We need a plug for the rear end of a 20 mm air cylinder, which sees 0.7 MPa at 0 to 60 °C. Take the housing's rear face as datum.

A 21 mm recess runs in to 4.6 mm, then narrows at 20° to the axis, reaching the 20 mm bore at 6.0. A 1 mm retaining ring in the recess has its inner face at 4 mm and takes the plug's thrust. The piston comes back to 9 mm at up to 100 mm/s and stops against the plug with a flat nose 14 mm across. An air drilling, 1.5 mm wide, enters the bore at 10 mm and must stay open. The stock seal is a 17 x 1.5 O-ring.

Quantity: 6,000 a year.

Ring and piston fix the length at 5 mm, from 4 to 9, which also ends the plug short of the air drilling. Air pushes it back with 0.7 x 314 = 220 N, spread round the retaining ring. It is all round shapes, so I turn it from 6061-T6 bar, face the back in a second chucking and anodise it.

The rim is 20.9 mm across and the spigot 19.9, each 0.1 mm under its hole. A cone between them has the housing's angle, and stops the plug once it has slid 0.05 / tan 20° = 0.14 mm further in, still 0.11 mm short of the air drilling.

The O-ring groove is 17.7 mm across at its floor. That leaves 1.15 mm for a 1.5 mm cord, about 23% squeeze before stretch. It is 2 mm wide, so the cord has room to spread. The front face has a pocket 10 mm across and 2 deep, and the piston's nose lands on the ring of metal around it.

CAD program (CadQuery, mm):

```python
"""Rear cover, the plug: z runs from its back face, 4 mm in from the housing's rear face, toward the piston."""

from math import radians, tan
import cadquery as cq

MOUTH, EDGE = 0.2, 0.3  # chamfers on the rim's back edge; on the spigot's front edge
BORE_D = 20
RECESS_D = 21
CONE_ANGLE = 20  # to the axis, from the recess down to the bore: the housing's cone leads the O-ring in and stops the cover
COVER_PLAY, COVER_FLANGE, COVER_L = 0.1, 0.6, 5
COVER_GROOVE_AT, COVER_GROOVE_D, COVER_GROOVE_W, COVER_POCKET_D, COVER_POCKET_DEPTH = 2.2, 17.7, 2, 10, 2
CONE_L = (RECESS_D - BORE_D) / 2 / tan(radians(CONE_ANGLE))

flange, spigot, root = (RECESS_D - COVER_PLAY) / 2, (BORE_D - COVER_PLAY) / 2, COVER_GROOVE_D / 2
groove_to = COVER_GROOVE_AT + COVER_GROOVE_W
cover = (
    cq.Workplane("XZ")
    .polyline([(0, 0), (flange - MOUTH, 0), (flange, MOUTH), (flange, COVER_FLANGE), (spigot, COVER_FLANGE + CONE_L),
               (spigot, COVER_GROOVE_AT), (root, COVER_GROOVE_AT), (root, groove_to), (spigot, groove_to),
               (spigot, COVER_L - EDGE), (spigot - EDGE, COVER_L), (0, COVER_L)])
    .close()
    .revolve(360, (0, 0, 0), (0, 1, 0))
    .faces(">Z")
    .workplane(origin=(0, 0, COVER_L))
    .hole(COVER_POCKET_D, COVER_POCKET_DEPTH)
)

result = cover
```
